Suction cups hang on sprung stems from the arms of a lifting head.

- An arm is a square tube, 50 x 50 mm with 3 mm walls. Each stem's threaded body, 20 mm in diameter, passes straight through it from below.
- A hexagon under the arm and a nut above it, both 30 mm across flats, clamp the body with about 10 kN. This piece must keep the arm from being squeezed.
- A cup can pull on its stem with 1.3 kN.
- The hole through the arm may be cut to suit.
- 560 a year, for use indoors.

Tightened across a hollow tube, the nut would push the 3 mm walls together and lose its grip. A sleeve through the arm takes the clamping force from hexagon to nut instead.

It is round tube, 28 mm outside with a 3.5 mm wall, sawn to 50 mm so that it ends flush with both faces of the arm. The 21 mm bore passes the 20 mm body with half a millimetre all round. The outside stays just within the 30 mm flats, so nut and hexagon bear on the whole ring. Its 269 mm² carry 10 kN at 37 MPa, which is easy for S235.

The arm's hole is cut to the same 28 mm, and the sleeve is welded in at both faces. The welds lie under the nut and the hexagon, so they are ground flush. The sleeve also makes up for part of the metal the hole takes out of the arm.

CAD program (build123d, mm):

```python
"""Stem bush."""

from collections import namedtuple
from build123d import *

Tube = namedtuple("Tube", "w h wall r")
CUP_ARM = Tube(50, 50, 3, 6)
STEM_BUSH = (28, 3.5)


def barrel(d, z0, z1, places=(Location(),), mode=Mode.ADD):
    with Locations(*[p * Pos(0, 0, (z0 + z1) / 2) for p in places]):
        Cylinder(d / 2, abs(z1 - z0), mode=mode)


def bore(d, z0, z1, places=(Location(),)):
    barrel(d, z0, z1, places, Mode.SUBTRACT)


with BuildPart() as p:
    barrel(STEM_BUSH[0], 0, CUP_ARM.h)
    bore(STEM_BUSH[0] - 2 * STEM_BUSH[1], 0, CUP_ARM.h)

result = p.part
```
